Each wing of a model delta jet ends in a separate tip, which also retains the elevon's hinge wire. One goes on each side, 200 a year in all. Positions are from the joint face and the hinge axis, which lies in the chord plane.

- Wing and elevon outline at the joint: from 72 mm ahead of the hinge to 46 mm behind it. It is symmetrical about the chord plane and about 6.4 mm thick at the alignment pin.
- Alignment pin: 1.75 mm diameter, entering 4 mm, 32 mm ahead of the hinge.
- Hinge wire: 1.5 mm diameter, entering 4 mm at the hinge axis. It must not turn or creep out.
- The elevon's end runs 0.5 mm from the joint face and must stay free.
- Room outboard: 70 mm, set by the transport case.
- Air load: about 1 N on the tip itself. The hinge wire brings about 2.5 N more, half of the 5 N on a fully raised elevon. Expect knocks in handling.

The tip carries 1 N of air load and 2.5 N from the hinge wire. Over the wire's 1.5 x 4 mm in its socket, 2.5 N is about 0.4 MPa on average and a few MPa at the mouth, where PLA takes some 50. So the tip can be a light PLA shell. The outline is symmetrical about the chord plane, so I keep the whole piece symmetrical too. Turned over, the same print fits the other wing, and one file covers all 200.

It extends 27 mm outboard and prints standing on its joint face. That face is a 0.8 mm rib, flat from the bed, which suits gluing. The skin is 0.4 mm, with a solid strip of about 1.5 mm along the outer edge, where knocks land.

Two solid blocks behind the rib hold the sockets. The alignment pin has a 2.0 mm socket and the hinge wire a 1.7 mm one, both slightly deeper than the 4 mm entry. The wire is glued in, so it can neither turn nor creep. Should the glue let go, the socket's closed end stops it after 0.2 mm. The trailing corner is rounded to 6 mm.

The part in build123d (millimetres):

```python
"""Wing tip, drawn in its place on the right wing. The same above and below, so it serves both sides. It traps the hinge wire.

X runs outboard and Y forward from the airframe's origin: the joint face is at X = 253, the hinge axis at Y = 58, Z = 0.
LINES and the functions down to hull() describe the whole airframe, from which the tip is cut."""

import math
from bisect import bisect
from functools import cache
from build123d import *

EDGE = 0.4  # half the thickness of leading and trailing edges
RUN_OUT = 120  # length over which the wing thins toward its trailing edge
LINES = [  # y, half span, half thickness of the wing, crown, keel, half width of the spine
    (-105, 280, 14, 1.5, 1.2, 2),
    (-80, 280, 14, 6, 4, 10),
    (-50, 280, 14, 10.5, 7.5, 17),
    (-16, 280, 14, 14.5, 11, 23),
    (10, 280, 14, 17, 13, 25),
    (60, 277, 14, 21, 17, 27),
    (100, 267, 14, 23.5, 19, 29),
    (130, 253, 14, 25, 20.5, 30),
    (160, 233, 14, 26, 22, 31),
    (205, 200, 13.5, 27.5, 23, 32),
    (250, 166, 13, 29, 24, 33),
    (300, 129, 13.5, 31, 25.5, 34),
    (335, 104, 14.5, 34, 27, 35),
    (370, 83, 16, 37, 29, 35),
    (405, 66, 17, 39.5, 30.5, 35),
    (445, 53, 18, 39.5, 31.5, 34),
    (495, 40, 17.5, 35, 31.5, 31),
    (540, 30, 15.5, 27, 28.5, 25),
    (575, 22, 12, 18.5, 20, 18.5),
    (605, 12.5, 7, 10, 10.5, 10.5),
    (630, 2.5, 1.4, 2, 1.9, 2),
]
Y_TRAIL = 12
TIP_ROUND = 6  # the wing tip's trailing corner
TAIL_CHINE = 0.9  # share of the spine's width that runs on as the tail cone
Y_REAR = 130
Y_TAIL = -16
X_ROOT, X_WING, X_TIP = 58, 126, 253
SKIN = 0.4
NOSE_WALL = 1.5
FRAME = 0.8
TALL = 120  # reach of a cut that goes right through
PIN_SOCKET = 2.0
PIN_SHORT = 8
Y_TIP_PIN = 90
Y_HINGE = 58
HINGE_SOCKET = 1.7


def fair(rows, y):
    """The columns of a table at y, on curves that pass through its rows and never overshoot them."""
    k = min(max(bisect([r[0] for r in rows], y) - 1, 0), len(rows) - 2)
    step = rows[k + 1][0] - rows[k][0]
    t = (y - rows[k][0]) / step

    def slope(i, c):
        p, q = ((rows[j + 1][c] - rows[j][c]) / (rows[j + 1][0] - rows[j][0]) for j in (max(i - 1, 0), min(i, len(rows) - 2)))
        return 2 * p * q / (p + q) if p * q > 0 else 0

    return [(1 + 2 * t) * (1 - t) ** 2 * rows[k][c] + t * t * (3 - 2 * t) * rows[k + 1][c] + step * t * (1 - t) * ((1 - t) * slope(k, c) - t * slope(k + 1, c)) for c in range(1, len(rows[0]))]


@cache
def lines(y):
    return fair(LINES, y)


def height(x, y, side=1):
    """How far the upper (1) or lower (-1) skin stands from the chord plane: an elliptic wing section, and the spine blended into it."""
    span, thick, crown, keel, spine = lines(y)

    def wing(x):
        t = min(max((x - X_ROOT) / (X_WING - X_ROOT), 0), 1)
        trail = Y_TAIL + (Y_TRAIL - Y_TAIL) * t * t * (3 - 2 * t)
        return EDGE + thick * math.tanh(max(y - trail, 0) / RUN_OUT) * math.sqrt(max(1 - (x / span) ** 2, 0))

    return wing(abs(x)) + ((crown if side > 0 else keel) - wing(0)) * max(1 - abs(x / spine) ** 3, 0) ** 2


def inner_height(x, y, side, wall):
    return height(x, y, side) - wall * math.hypot(1, (height(x + 0.05, y, side) - height(x - 0.05, y, side)) / 0.1)


def section(y, zone, wall=0.0):
    """The outline across the airframe at y in one zone, or that of the room behind a wall."""
    span, spine = lines(y)[0], lines(y)[4]
    x0, x1, count = {"forebody": (0, span, 14), "centre": (0, X_ROOT, 12), "tail": (0, TAIL_CHINE * spine, 8), "nacelle": (X_ROOT, X_WING, 5), "wing": (X_WING, span, 9)}[zone]
    if wall:
        x0, x1 = x0 and x0 + wall, x1 - wall - (NOSE_WALL - SKIN) * (x1 == span)
        while inner_height(x1, y, -1, wall) < 0.4:
            x1 -= 0.02
    first, last = math.asin(x0 / span), math.asin(x1 / span)
    crowd = 1 if x0 else min((math.asin(spine / span) / last - 1 / 8) * 8 / 3, 1)  # more points over the spine
    steps = [k / count for k in range(0 if x0 else -count, count + 1)]
    across = [span * math.sin(first + (last - first) * (crowd * t + (1 - crowd) * t**3)) for t in steps]
    top, bottom = ([Vector(x, y, side * inner_height(x, y, side, wall)) for x in across] for side in (1, -1))
    order = [float(k) for k in range(len(across))]
    return Wire([Edge.make_spline(top, parameters=order), Edge.make_line(top[-1], bottom[-1]), Edge.make_spline(bottom[::-1], parameters=order), Edge.make_line(bottom[0], top[0])])


@cache
def hull(y0, y1, zone, wall=0.0):
    """The airframe from y0 to y1 as one solid, or the room inside it."""
    count = max(round((y1 - y0) / (7 if zone == "forebody" else 15)), 1)
    return Solid.make_loft([section(y0 + (y1 - y0) * k / count, zone, wall) for k in range(count + 1)])


def block(x0, x1, y0, y1, z0, z1):
    return Solid.make_box(abs(x1 - x0), abs(y1 - y0), abs(z1 - z0), Plane((min(x0, x1), min(y0, y1), min(z0, z1))))


def rod(d, at, along, length):
    return Solid.make_cylinder(d / 2, length, Plane(at, z_dir=along))


def socket(at, along, depth, d=PIN_SOCKET):
    return rod(d, at, along, depth + 0.2)


RIGHT = (1, 0, 0)
CUT = Mode.SUBTRACT

pins = [((X_TIP, y, 0), RIGHT) for y in (Y_HINGE, Y_TIP_PIN)]
with BuildPart() as inside:
    add(hull(Y_TRAIL + 20, Y_REAR - 12, "wing", SKIN))
    split(bisect_by=Plane.YZ.offset(X_TIP + FRAME))
    add([block(X_TIP, X_TIP + 5.2, at[1] - 2, at[1] + 2, -TALL, TALL) for at, way in pins], mode=CUT)
with BuildPart() as tip:
    add(hull(Y_TRAIL, Y_REAR + 5, "wing"))
    split(bisect_by=Plane.YZ.offset(X_TIP))
    with BuildSketch(), Locations((lines(Y_TRAIL)[0] - TIP_ROUND + 0.2, Y_TRAIL + TIP_ROUND - 0.2)):
        Rectangle(2 * TIP_ROUND, 2 * TIP_ROUND, align=(Align.MIN, Align.MAX))
        Circle(TIP_ROUND, mode=CUT)
    extrude(amount=TALL, both=True, mode=CUT)
    add(inside.part, mode=CUT)
    add([socket(*pin, PIN_SHORT / 2, d) for pin, d in zip(pins, (HINGE_SOCKET, PIN_SOCKET))], mode=CUT)
    add(rod(2.5, (X_TIP, (Y_HINGE + Y_TIP_PIN) / 2, 0), RIGHT, 1), mode=CUT)  # vent

result = tip.part
```
